- Joins a latch's pull rod to the frame of a folding drone and swings as the latch opens.
- Datum: the axis of an M6 bolt that spans two frame cheeks, 60 mm apart.
- On the bolt sits a fixed steel bush, 10 mm outside and 60 mm long, on which the piece turns.
- The rod is M6, at right angles to the bolt and midway between the cheeks. Its threaded end stands 12 mm from the axis.
- Pull: 3.5 kN while latched.
- With the arm open, its ear comes within 10.7 mm of the axis.
- Sprayed and hosed down.
- 120,000 pieces a year.

The pull arrives in the middle of a 60 mm span. A narrow eye would leave it there, and bolt and bush together would see about 545 MPa, too much for a stainless bush. So the eye fills the clevis: it is 59.6 mm long, leaves 0.2 mm at each cheek, and hands the pull to the bolt close to the cheeks. The eye is then the beam itself. The moment is 3,500 x 60 / 4 = 52,500 Nmm, and at 19 mm diameter round a 10.1 mm bore the eye sees 52,500 / 620 = 85 MPa, about half of A380's yield strength.

The quantity pays for a die. The barrel tapers by 1.2 degrees both ways from its middle, where the mould parts, and the bore is cored and then drilled to size. At 9.5 mm radius it clears the arm's ear.

A 12 mm stem reaches 24 mm out and takes 12 mm of the rod's thread, twice its diameter, as aluminium threads need. The stem's wall sees 3,500 / 85 = 41 MPa. The stem meets the barrel on the side that the bending pulls, and a casting would crack from a sharp corner there, so the corner has a radius of 1 mm. The radius ends less than 10.5 mm from the axis, so it clears the ear too. Paint keeps the spray off the outside only. The bore has just 0.05 mm round the bush, so it and the thread are masked and stay bare: the bush goes in with waterproof grease, the rod with thread locker.

The part in CadQuery (millimetres):

```python
"""Rod eye. Fills the clevis, so that the rod's pull reaches its bolt next to the cheeks."""

import math
import cadquery as cq

CLEVIS = 30
BUSH_D = 10
EYE_D = 19
EYE_H = CLEVIS - 0.2
EYE_STEM = 24
ROD_IN = 12
TAP = 6
PITCH = 1


def tan(degrees):
    return math.tan(math.radians(degrees))


def rod_eye_holes():
    """The bush's bore and the rod's tapped hole, which ends in the drill's point."""
    d = TAP - PITCH
    tap_end = EYE_STEM - (ROD_IN + 1.5)
    drill_end = tap_end - 1.6
    tapped = (
        cq.Workplane("XZ")
        .polyline([
            (EYE_STEM, 0),
            (EYE_STEM, TAP / 2),
            (tap_end, TAP / 2),
            (tap_end, d / 2),
            (drill_end, d / 2),
            (drill_end - 0.3 * d, 0),
        ])
        .close()
        .revolve(360, (0, 0), (1, 0))
    )
    bore = cq.Workplane("XY").circle((BUSH_D + 0.1) / 2).extrude(EYE_H + 1, both=True)
    return bore, tapped


cast = False

# rounded in one half, as the barrel's taper turns at the parting
barrel = (
    cq.Workplane("XZ")
    .polyline([(0, 0), (-EYE_D / 2, 0), (-EYE_D / 2 + EYE_H * tan(1.2), EYE_H), (0, EYE_H)])
    .close()
    .revolve(360, (0, 0), (0, 1))
)
stem = cq.Workplane("YZ").moveTo(-6, 0).threePointArc((0, 6), (6, 0)).close().extrude(EYE_STEM)
eye = (
    barrel.union(stem)
    .edges("%BSPLINE").fillet(1)  # the corner between stem and barrel
    .mirror("XY", union=True)
)

# cored holes
stem_core = (
    cq.Workplane(cq.Plane((EYE_STEM, 0, 0), (0, 1, 0), (-1, 0, 0)))
    .circle(4.9 / 2)
    .extrude(ROD_IN + 3, taper=2)
)
bore_core = (
    cq.Workplane("XY", origin=(0, 0, -EYE_H))
    .circle((BUSH_D - 0.5) / 2)
    .extrude(EYE_H, taper=1)
)
eye = eye.cut(stem_core).cut(bore_core).cut(bore_core.mirror("XY"))

if not cast:
    for hole in rod_eye_holes():
        eye = eye.cut(hole)

result = eye
```
